A drone's arm folds at a hinge, and a sleeve round the hinge locks it by hand. Please design the sleeve, 32,000 a year. Distances are in mm from its mouth, on the hinge's side, when locked.

A knurled aluminium cone ring, 36 outside and 33.1 at its narrow end, must be held in it from 2 to 13. A ring magnet, 36.3 outside and 2 thick, sits in front of it and shows a Hall switch in the hinge that the sleeve is locked. The arm has a male M33x2 thread in aluminium from 12 to 35, then a 28 mm neck up to 45. A wave spring, 28.2 x 30.6, presses with 100 N between the thread's end face at 35 and the sleeve, and needs 5 mm of length there.

Moving the sleeve 13 mm outward must free the hinge while it stays on its thread. Gloved hands apply about 3 N m. Expect rain, grit and -20 to 50 °C.

Glass-filled nylon, PA6-GF30, runs on an aluminium thread without galling and suits a mould at 32,000 a year. The cone ring is moulded in, which holds it without a joint to fail.

The thread runs from 18.5 to 33 mm, so about seven turns engage when locked. After 13 mm of travel 3.5 mm still overlap, the male thread's chamfer included. Behind the thread a 33.4 mm relief leads to a lip at 40 mm, which gives the spring its 5 mm. Thread and relief are both undercuts, so the sleeve is moulded with a plain bore on a straight core, and they are turned afterwards.

Outside it is 39 mm across at the mouth and tapers slightly toward the arm, which leaves 1.5 to 1.4 mm of nylon over the ring. Twelve ribs rise to 42 mm and give gloves a grip for the 3 N m. They fade out toward the arm. The magnet has a shallow seat in the mouth.

The model, in FreeCAD:

```python
"""Lock sleeve. M33x2 inside drives the cone ring home. A wave spring under the lip keeps 100 N on the thread, whose friction of 0.6 N m stops the sleeve from walking back."""

import math
import FreeCAD as App
import Part
from FreeCAD import Vector

TONGUE_END_D = 33.1
THREAD_D = 33
KNUCKLE_NOSE_D = 28
SLEEVE_D = 39
SLEEVE_RIB_D = 42
SLEEVE_LENGTH = 44
SLEEVE_RIBS = 12
SLEEVE_THREAD = (18.5, 33)
CONE_RING_D = 36
CONE_RING_END = 13
MAGNET_D = 36.3
MAGNET_T = 2
UP = Vector(0, 0, 1)


def tan(degrees):
    return math.tan(math.radians(degrees))


def outline(corners):
    """A closed wire through corners (point, radius)."""
    points = [point for point, radius in corners]
    turns = []
    for k, (tip, radius) in enumerate(corners):
        if not radius:
            turns.append([tip])
            continue
        come = (tip - points[k - 1]).normalize()
        go = (points[(k + 1) % len(points)] - tip).normalize()
        bend = come.getAngle(go)
        run, rise = radius * math.tan(bend / 2), radius * (1 / math.cos(bend / 2) - 1)
        turns.append([tip - come * run, tip + (go - come).normalize() * rise, tip + go * run])
    edges = []
    for turn, following in zip(turns, turns[1:] + turns[:1]):
        if len(turn) == 3:
            edges.append(Part.Arc(*turn).toShape())
        edges.append(Part.LineSegment(turn[-1], following[0]).toShape())
    return Part.Wire(edges)


def turned(profile):
    """Revolves a profile of (diameter, place on the axis[, corner radius])."""
    corners = [(Vector(d / 2, 0, z), rest[0] if rest else 0) for d, z, *rest in profile]
    return Part.Face(outline(corners)).revolve(Vector(0, 0, 0), UP, 360)


SLEEVE_LIP = SLEEVE_LENGTH - 4
SLEEVE_RELIEF_D = THREAD_D + 0.4

start, end = SLEEVE_THREAD
outside = [(KNUCKLE_NOSE_D + 0.4, SLEEVE_LENGTH), (32.5, SLEEVE_LENGTH), (SLEEVE_D - 0.8, SLEEVE_LENGTH - 6, 4), (SLEEVE_D, 0)]
# a ring magnet, so that the switch sees it at any angle
magnet = [(MAGNET_D + 0.15, 0), (MAGNET_D + 0.15 - 2 * MAGNET_T * tan(0.5), MAGNET_T)]
inside = [(CONE_RING_D, MAGNET_T), (CONE_RING_D, CONE_RING_END), (TONGUE_END_D, CONE_RING_END), (TONGUE_END_D, start - 1.2),
          (THREAD_D, start - 1.1), (THREAD_D, end), (SLEEVE_RELIEF_D, end), (SLEEVE_RELIEF_D, SLEEVE_LIP),
          (KNUCKLE_NOSE_D + 0.5, SLEEVE_LIP)]
sleeve = turned([*outside, *magnet, *inside])

crest = SLEEVE_RIB_D / 2
sections = []
for z, r, half in ((0, crest, 2.4), (SLEEVE_LENGTH - 11, crest - 0.4, 2), (SLEEVE_LENGTH - 7.5, crest - 2.3, 1.6)):
    sections.append(outline([(Vector(18.3, -half - 0.8, z), 0), (Vector(r, -half, z), 0.5),
                             (Vector(r, half, z), 0.5), (Vector(18.3, half + 0.8, z), 0)]))
rib = Part.makeLoft(sections, True, True)
ribs = [rib.rotated(Vector(0, 0, 0), UP, k * 360 / SLEEVE_RIBS) for k in range(SLEEVE_RIBS)]

result = sleeve.multiFuse(ribs).removeSplitter()
Part.show(result)
```
